- One of four feet under a lift-out 30 L spray tank, which must stand on the ground without resting on its outlet fittings.
- Tank: HDPE, 3 mm wall. Where the foot joins, its underside slopes at 29.3°.
- Datum: the point where the foot's axis meets that slope. The lowest fitting hangs 73 mm below it.
- Load: the full tank weighs 32 kg. Set down on two feet, each takes 157 N.
- The joint must not leak or trap liquid, and must resist pesticide and fertiliser.
- Ground: soil, gravel or a van floor.
- 1,200 a year.

A weld needs no hole in the tank, so the foot is HDPE too. Pipe gives a wide ring to weld and stays open below, so it drains.

I use pipe of 20 mm with a 3 mm wall, 100 mm long on its axis. That keeps the lowest fitting 27 mm off a flat floor. A foot of 80 mm would leave 7 mm, too little for the ground in the brief: a 20 mm gravel stone between the feet would reach the fittings, 13 mm too high. On soft soil even 27 mm can vanish, so there the tank should be set on a board. The top is sawn at 29.3°, so the whole ring meets the sloping tank and a hot plate can melt both faces at once. The lower end is cut square.

The ring's area is 160 mm², so 157 N gives 1 MPa. Buckling as a free-standing post would take over 0.9 kN. The wall matches the tank's 3 mm, but the pipe is heated on its end and the tank through its thickness, so the tank softens through sooner. It should touch the hot plate for less time than the pipe, as set by trial welds.

The model, in FreeCAD:

```python
"""Tank foot. Welded under the sump, it keeps the outlet's fittings off the ground when the tank is set down.

The origin is the middle of its lower end, and z points up; the brief's datum lies FOOT_L above it.
"""

import math
import FreeCAD as App
import Part
from FreeCAD import Vector

WELL_PLAN = [(-186, 0), (-186, 98), (-142, 143), (44, 143), (44, 0)]
WELL_X = (WELL_PLAN[0][0] + WELL_PLAN[-1][0]) / 2
WELL_DEPTH = 320
SUMP_DEPTH = 352
SUMP_HALF = 58
SUMP_SLOPE = math.degrees(math.atan2(SUMP_DEPTH - WELL_DEPTH, WELL_PLAN[-1][0] - WELL_X - SUMP_HALF))
FOOT_D = 20
FOOT_WALL = 3
FOOT_L = 100  # keeps the lowest fitting 27 off the floor, clear of a 20 mm stone

bar = Part.makeCylinder(FOOT_D / 2, FOOT_L + FOOT_D)
bore = Part.makeCylinder(FOOT_D / 2 - FOOT_WALL, FOOT_L + FOOT_D)

# everything above the sump's sloping floor
above = Part.makeBox(4 * FOOT_D, 4 * FOOT_D, 4 * FOOT_D, Vector(-2 * FOOT_D, -2 * FOOT_D, FOOT_L))
above.rotate(Vector(0, 0, FOOT_L), Vector(0, 1, 0), -SUMP_SLOPE)

result = bar.cut(bore).cut(above)
Part.show(result)
```
